This rod joins a servo's ball to the car's steering. Both balls are Ø4.5 mm, with centres 33 mm apart. The servo's stud hangs vertically, with a Ø2.8 mm neck and a Ø5.4 mm flange that begins 3.7 mm above the ball's centre. The car's stud lies horizontal, square to the rod.

As the servo's arm swings, its case corner comes within 3.9 mm of the ball's centre, so nothing round that ball may reach further out on that side.

The rod pushes and pulls with 15 N at stall, 20 N in a knock and rarely 35 N. It runs dry and dusty. Owners snap it on, and must be able to take it off and refit it. It is packed loose with each servo, 100,000 a year, and should cost next to nothing.

A single nylon moulding needs no assembly, and nylon stretches and recovers, which the snap joint relies on. Each eye has an unbroken lip with a 4.35 mm throat. A 4.5 mm ball stretches it by 3.4% and then sits in a 4.55 mm socket.

The eyes are 7.5 mm across, so their 3.75 mm radius passes the case corner by 0.15 mm. They are 3.4 mm thick, well clear of the stud's flange, and turned 90° to each other to suit the two studs.

Between them runs a hexagonal shank, 4 mm across flats, easing to 3.5 mm round at its ends. There 35 N gives about 4 MPa, so the joint, not the rod, sets the strength.

The tool opens along one eye's axis, and that eye strips off ball-ended pins. The other lies across the opening, so a loose ball core forms it and is pushed out while the nylon is warm.

The model, in FreeCAD:

```python
"""Steering link. The first eye lies about z at the origin, the second about y."""

import math
import FreeCAD as App
import Part
from FreeCAD import Vector

FIT = 0.05
BALL_D = 4.5
LINK_L, EYE_D, EYE_T, EYE_EDGE_R, EYE_MOUTH = 33.0, 7.5, 3.4, 0.8, 4.4
EYE_SOCKET_D, EYE_THROAT = BALL_D + FIT, 4.35  # the 4.5 mm ball snaps through an unbroken lip
EYE_NECK_L, EYE_NECK_W, EYE_BLEND_R = 6.0, 3.8, 3.0
EYE_COLLAR_AT, EYE_COLLAR_D, EYE_COLLAR_L, EYE_COLLAR_TAPER = 6.3, 4.1, 2.6, 10
SHANK_AF, SHANK_D, SHANK_END_D, SHANK_TAPER_L, SHANK_TAPER_R = 4.0, 4.5, 3.5, 5.0, 26.0


def radius_arc(a, b, radius):
    """Short arc in XY from a to b, bulging left for a positive radius, right for a negative one."""
    chord = b - a
    sagitta = abs(radius) - math.sqrt(radius**2 - (chord.Length / 2) ** 2)
    left = Vector(-chord.y, chord.x, 0) / chord.Length
    middle = (a + b) * 0.5 + left * math.copysign(sagitta, radius)
    return Part.Arc(a, middle, b).toShape()


def link_eye():
    """One eye about z, with its neck and collar along +x."""
    lip = math.sqrt(EYE_SOCKET_D**2 - EYE_THROAT**2) / 2 - FIT
    r, w = EYE_D / 2, EYE_NECK_W / 2

    # the blends touch the neck at blend_x and the round at (touch_x, touch_y)
    blend_x = math.sqrt((r + EYE_BLEND_R) ** 2 - (w + EYE_BLEND_R) ** 2)
    touch_x = blend_x * r / (r + EYE_BLEND_R)
    touch_y = (w + EYE_BLEND_R) * r / (r + EYE_BLEND_R)
    neck = Part.makePolygon([
        Vector(blend_x, -w, 0),
        Vector(EYE_NECK_L, -w, 0),
        Vector(EYE_NECK_L, w, 0),
        Vector(blend_x, w, 0),
    ])
    plan = Part.Wire(neck.Edges + [
        radius_arc(Vector(blend_x, w, 0), Vector(touch_x, touch_y, 0), EYE_BLEND_R),
        Part.Arc(Vector(touch_x, touch_y, 0), Vector(-r, 0, 0), Vector(touch_x, -touch_y, 0)).toShape(),
        radius_arc(Vector(touch_x, -touch_y, 0), Vector(blend_x, -w, 0), EYE_BLEND_R),
    ])
    plan.translate(Vector(0, 0, -EYE_T / 2))
    eye = Part.Face(plan).extrude(Vector(0, 0, EYE_T))
    rims = [e for e in eye.Edges if abs(e.CenterOfMass.z) > 1 and e.CenterOfMass.x < EYE_NECK_L - 0.01]
    eye = eye.makeFillet(EYE_EDGE_R, rims)

    collar_end_r = EYE_COLLAR_D / 2 - EYE_COLLAR_L * math.tan(math.radians(EYE_COLLAR_TAPER))
    collar = Part.makeCone(
        EYE_COLLAR_D / 2, collar_end_r, EYE_COLLAR_L, Vector(EYE_COLLAR_AT, 0, 0), Vector(-1, 0, 0)
    )
    eye = eye.fuse(collar).removeSplitter()

    eye = eye.cut(Part.makeSphere(EYE_SOCKET_D / 2))
    for side in (1, -1):
        mouth = Part.makeCone(
            EYE_THROAT / 2, EYE_MOUTH / 2, EYE_T / 2 - lip, Vector(0, 0, side * lip), Vector(0, 0, side)
        )
        eye = eye.cut(mouth)
    return eye


start, end = EYE_NECK_L, LINK_L - EYE_NECK_L

corner_r = SHANK_AF / 2 / math.cos(math.radians(30))
corners = []
for i in range(7):
    angle = math.radians(30 + 60 * (i % 6))
    corners.append(Vector(start, corner_r * math.cos(angle), corner_r * math.sin(angle)))
hexagon = Part.Face(Part.makePolygon(corners)).extrude(Vector(end - start, 0, 0))

# the hexagon runs out round toward both collars
start_rim, end_rim = Vector(start, SHANK_END_D / 2, 0), Vector(end, SHANK_END_D / 2, 0)
start_full = Vector(start + SHANK_TAPER_L, SHANK_D / 2, 0)
end_full = Vector(end - SHANK_TAPER_L, SHANK_D / 2, 0)
profile = Part.Wire(
    Part.makePolygon([start_rim, Vector(start, 0, 0), Vector(end, 0, 0), end_rim]).Edges
    + [
        radius_arc(end_rim, end_full, -SHANK_TAPER_R),
        Part.LineSegment(end_full, start_full).toShape(),
        radius_arc(start_full, start_rim, -SHANK_TAPER_R),
    ]
)
envelope = Part.Face(profile).revolve(Vector(0, 0, 0), Vector(1, 0, 0), 360)
shank = hexagon.common(envelope)

first_eye = link_eye()
turn = App.Rotation(Vector(1, 0, 0), 90) * App.Rotation(Vector(0, 0, 1), 180)
second_eye = first_eye.transformed(App.Placement(Vector(LINK_L, 0, 0), turn).toMatrix())

result = shank.multiFuse([first_eye, second_eye]).removeSplitter()
Part.show(result)
```
